Design the plug of a changeover valve that sends reagent either to a dispenser's spout or back to the bottle. Heights are from the spout duct's axis.

The plug turns in a slightly springy PFA barrel: bore 10.0 mm from −18.3 to +6, then a 12.3 mm recess down to −20.5, where a cover closes it. Three 3 mm ports open into the bore: inlet at 0 and return at −13 on the pump's side, spout at 0 opposite. A quarter turn clockwise, seen from above, changes from spout to return.

The plug's stem passes a 9.3 mm hole up to +13.3. From +13.5 to +21 it fits a lever's pocket, 9 mm round with flats 6.4 mm apart. A finger in the lever catches 0.3 mm deep under an edge at +16.5. The lever turns with up to 20 N at 17 mm, and pulls off upward at up to 20 N without bringing the plug along.

It must seal at 1.2 bar without grease, against acids, ethanol and bleach, and bear 121 °C steam. 20,000 a year.

The plug has to seal dry and still turn by a finger. PTFE slides without grease and resists the reagents. It can't be injection moulded, so the plug is turned from rod in one set-up, and its ducts and flats are milled.

Two lands of 10.15 mm are 0.15 mm tight in the barrel. One is 9 mm long, round the spout's level; the other is 2.8 mm long, below the return port. Between them the plug is only 9.4 mm, which keeps the turning force down.

A 3 mm cross hole joins inlet and spout. A groove 3 mm wide, a quarter turn away, runs from 0 to −13 and joins inlet and return. On the upper land, about 4.9 mm of surface separates hole and groove.

The plug goes in from below. Its 12 mm head, 2 mm thick, stops under the barrel, so pulling off the lever can't draw it out. The stem has two flats 6.4 mm apart and a neck 0.4 mm deep for the lever's finger.

The model, in CadQuery:

```python
"""Rotor. It goes in from below: its head is shut in between the barrel and the valve cover."""

import cadquery as cq

RIM_Z = 240
DUCT = 3
RETURN_H = 19
SPOUT_Z = 272
LEVER_Z = 285.5
ROTOR_D = 10
ROTOR_TIGHT = 0.15
HEAD_D, HEAD_H, ROTOR_BOTTOM, LAND_HALF, WAIST_D, WAIST_FROM = 12, 2, -20.3, 4.5, 9.4, -15.5
STEM_D = 9
STEM_FLAT = 3.2
STEM_TOP = 21
CHANNEL_DEPTH = 2.2
BEAD = 0.3
NECK_TOP = 16.5
NECK_W = 2
OUTLET_H = RIM_Z + RETURN_H - SPOUT_Z


def rotor_profile():
    """(radius, height) from the stem's end to the head. Only two lands bear, so that the tight plug still turns by a finger."""
    stem, land, waist = STEM_D / 2, (ROTOR_D + ROTOR_TIGHT) / 2, WAIST_D / 2
    return [(stem - 0.5, STEM_TOP), (stem, STEM_TOP - 0.8), (stem, LAND_HALF + 2), (land, LAND_HALF), (land, -LAND_HALF), (waist, -LAND_HALF - 1), (waist, WAIST_FROM + 1), (land, WAIST_FROM),
            (land, ROTOR_BOTTOM + HEAD_H), (HEAD_D / 2, ROTOR_BOTTOM + HEAD_H), (HEAD_D / 2, ROTOR_BOTTOM)]


body = (
    cq.Workplane("XZ")
    .polyline([(0, STEM_TOP), *rotor_profile(), (0, ROTOR_BOTTOM)])
    .close()
    .revolve(360, (0, 0, 0), (0, 1, 0))
)

neck = (
    cq.Workplane("XY", origin=(0, 0, NECK_TOP - NECK_W))
    .circle(STEM_D)
    .circle(STEM_D / 2 - BEAD - 0.1)
    .extrude(NECK_W)
)

# The cross hole leads to the spout; a quarter turn on, the channel leads back to the bottle
cross_hole = cq.Workplane("YZ").circle(DUCT / 2).extrude(ROTOR_D, both=True)
channel = (
    cq.Workplane("XZ")
    .workplane(offset=ROTOR_D / 2 - CHANNEL_DEPTH)
    .center(0, OUTLET_H / 2)
    .slot2D(DUCT - OUTLET_H, DUCT, 90)
    .extrude(ROTOR_D)
)

flats = (
    cq.Workplane("XY", origin=(0, 0, LEVER_Z - SPOUT_Z))
    .pushPoints([(0, STEM_FLAT + STEM_D / 2), (0, -STEM_FLAT - STEM_D / 2)])
    .rect(STEM_D, STEM_D)
    .extrude(STEM_TOP)
)

result = body.cut(neck).cut(cross_hole).cut(channel).cut(flats)
```
